Inside a robot's forearm a 40 mm drive tube spins on the centre line, with loose motor leads lying beside it. Design the fixed guard that keeps the leads off it. Measured back from the front face of its holder, a bush with a 50.2 mm bore supports the guard over the first 21.8 mm, and a rotating belt pulley begins at 592.4 mm. A gear unit begins 24 mm ahead of that face. There is no support at the rear, where the leads may press with 20 N. One is needed per robot, 100 a year.

Held only at the front, the guard is a cantilever about 567 mm long, and it must never touch the spinning tube. A plain aluminium tube does this, sawn to length from 50 × 2 mm stock. It slips into the 50.2 mm bore with 0.1 mm all round, a gap that suits adhesive. It must be held in line while that sets, or the far end could touch.

The 46 mm inside leaves 3 mm of air round the drive tube. With 20 N at the free end the guard bends 20 × 567³ / (3 × 69,000 × 87,000) = 0.2 mm, so most of that gap remains. Aluminium keeps it to about half a kilogram, which matters on a moving arm.

At 588.8 mm long it sits flush with the front of the bush and stops 3.6 mm short of the pulley. It has no holes or steps, so it needs only a saw cut at each end and the burrs taken off inside and out, since a sharp rear edge could cut the leads.

The model, in build123d:

```python
"""Guard tube. z = 0 is its rear end; its front end, at z = 588.8, lies flush with the front face of the bush."""

from functools import cache
from types import SimpleNamespace as Sizes
from build123d import *

ARM_FRONT = 460
GUARD = Sizes(d=50, wall=2, start=-135, seat=28, bush=21.8)  # start: level of the rear end; the bush begins 28 behind ARM_FRONT and runs 21.8 forward


@cache
def make_guard_tube():
    with BuildPart() as p:
        with BuildSketch():
            Circle(GUARD.d / 2)
            Circle(GUARD.d / 2 - GUARD.wall, mode=Mode.SUBTRACT)
        extrude(amount=ARM_FRONT - GUARD.seat + GUARD.bush - GUARD.start)
    return p.part


result = make_guard_tube()
```
